- Wall round the nose of an indoor machinery skate. It shields the motor electronics from knocks and lets their heat out.
- Datum: the floor, the centre line, and the front face of the chassis wall behind.
- It meets that wall, 550 mm wide, near its two ends and stays on it for good. Room ahead of the wall: 160 mm.
- A sheet cover lies on top at 130 mm, held by M4 screws from above. A floor tray closes the underside at 52 mm.
- The electronics stand inside, with a baffle 8 mm behind each air opening.
- The nose must not catch on door frames or machine feet.
- Dusty air, bumps at walking pace or slower.
- One per machine, 300 a year.

Knocks and tapped edges settle the thickness. In 6 mm S235 an M4 thread fits in the top edge with 1 mm of steel on each side, so the cover needs no flange. There are five such threads, 11 mm deep.

The wall is one laser-cut strip, 78 mm high, bent twice. The front is 292 mm wide, and the cheeks run back at about 50° to the shoulders, so a glancing contact pushes the nose aside. The inside bend radius is 8 mm. A welded corner would add two seams on the visible face.

The vents are cut with the outline, one in each cheek, centred 92 mm above the floor. Each has a 23 mm hole and two rings of four slots, 4.5 mm wide, with spokes of 9 mm between them. Together they open about 1,560 mm² a side. Brushing breaks the edges by 0.2 mm.

CAD program (build123d, mm):

```python
"""Skirt. The origin lies on the floor and on the centre line, 188 mm behind the front face of the chassis wall; the nose points to -y."""

import math
from build123d import *

SIDES = (1, -1)
BRUSH_BREAK = 0.2  # brushed, on both faces of the large laser blanks
HALF_L = 188
WALL_TOP = 130
EDGE_TAP = 11  # depth of the M4 threads in the plates' edges
NOSE_Y = -336
NOSE_HALF = 146
SHOULDER_X = 271
SKIRT_T = 6
SKIRT_R = 8
SKIRT_BOTTOM = 52
NOSE_ANGLE = math.degrees(math.atan2(-HALF_L - NOSE_Y, SHOULDER_X - NOSE_HALF))
CHEEK_L = math.hypot(-HALF_L - NOSE_Y, SHOULDER_X - NOSE_HALF) - SKIRT_T / math.tan(math.radians(NOSE_ANGLE))
VENT_AT = 98  # from the front corner along the cheek
VENT_Z = 92
VENT_HOLE = 23
VENT_RINGS = (21.5, 30.5)
VENT_SLOT = 4.5
VENT_SPOKE = 9
FRONT_SCREW_X = 133
SHOULDER_SCREW_AT = 181  # from the front corner along the cheek


def polar(radius, angle):
    return radius * math.cos(math.radians(angle)), radius * math.sin(math.radians(angle))


def on_cheek(side, along, inward=0):
    """A point in plan on a slanted face of the nose."""
    (ax, ay), (ix, iy) = polar(along, NOSE_ANGLE), polar(inward, NOSE_ANGLE + 90)
    return side * (NOSE_HALF + ax + ix), NOSE_Y + ay + iy


SKIRT_SCREWS = [(x, NOSE_Y + SKIRT_T / 2) for x in (-FRONT_SCREW_X, 0, FRONT_SCREW_X)] + [on_cheek(s, SHOULDER_SCREW_AT, SKIRT_T / 2) for s in SIDES]


def bent_section(line, t, r, plane=Plane.XY):
    """Section of a bent sheet. One face runs along the line, the sheet lies on its left, and the bends have the inside radius r."""
    line = [Vector(p) for p in line]
    left = [(b - a).normalized().rotate(Axis.Z, 90) for a, b in zip(line, line[1:])]
    back = [p + (m + n) * (t / (1 + m.dot(n))) for p, m, n in zip(line, left[:1] + left, left + left[-1:])]
    with BuildSketch(plane) as section:
        Polygon(*line, *reversed(back), align=None)
        for front, behind, m, n in zip(line[1:], back[1:], left, left[1:]):
            for corner, radius in zip((behind, front) if m.cross(n).Z > 0 else (front, behind), (r, r + t)):
                fillet(section.vertices().sort_by_distance(corner)[0], radius)
    return section.sketch


def rims(part, diameter):
    """The round edges of one diameter."""
    return part.edges().filter_by(GeomType.CIRCLE).filter_by(lambda e: abs(2 * e.radius - diameter) < 0.005)


def cut_edges(part, t):
    """The square edges on both faces of a blank of thickness t, along its outline and cut-outs; round holes are left out."""
    beside = {}
    for face in part.faces():
        for edge in face.edges().filter_by(lambda e: abs(e.length - t) > 0.01 and not e.is_closed):
            beside.setdefault(edge, []).append(face.normal_at(edge @ 0.5))
    return ShapeList(edge for edge, normals in beside.items() if normals[0].get_angle(normals[-1]) > 60)


brushed = True

line = [on_cheek(-1, CHEEK_L), on_cheek(-1, 0), on_cheek(1, 0), on_cheek(1, CHEEK_L)]
with BuildPart() as skirt:
    extrude(bent_section(line, SKIRT_T, SKIRT_R, Plane.XY.offset(SKIRT_BOTTOM)), WALL_TOP - SKIRT_BOTTOM, dir=(0, 0, 1))
    with BuildSketch(*[Plane((*on_cheek(s, VENT_AT), VENT_Z), (0, 0, 1), polar(1, s * NOSE_ANGLE + 90)) for s in SIDES]):
        for r in reversed(VENT_RINGS):
            Circle(r + VENT_SLOT / 2)
            Circle(r - VENT_SLOT / 2, mode=Mode.SUBTRACT)
        for turn in (0, 90):
            Rectangle(VENT_SPOKE, 3 * VENT_RINGS[1], rotation=turn, mode=Mode.SUBTRACT)
        Circle(VENT_HOLE / 2)
    extrude(amount=SKIRT_T, mode=Mode.SUBTRACT)
    with Locations(*[(x, y, WALL_TOP) for x, y in SKIRT_SCREWS]):
        Hole(4 / 2, EDGE_TAP)  # M4, for the nose cover
    if brushed:
        chamfer(cut_edges(skirt.part, SKIRT_T) + rims(skirt, VENT_HOLE), BRUSH_BREAK)

result = skirt.part
```
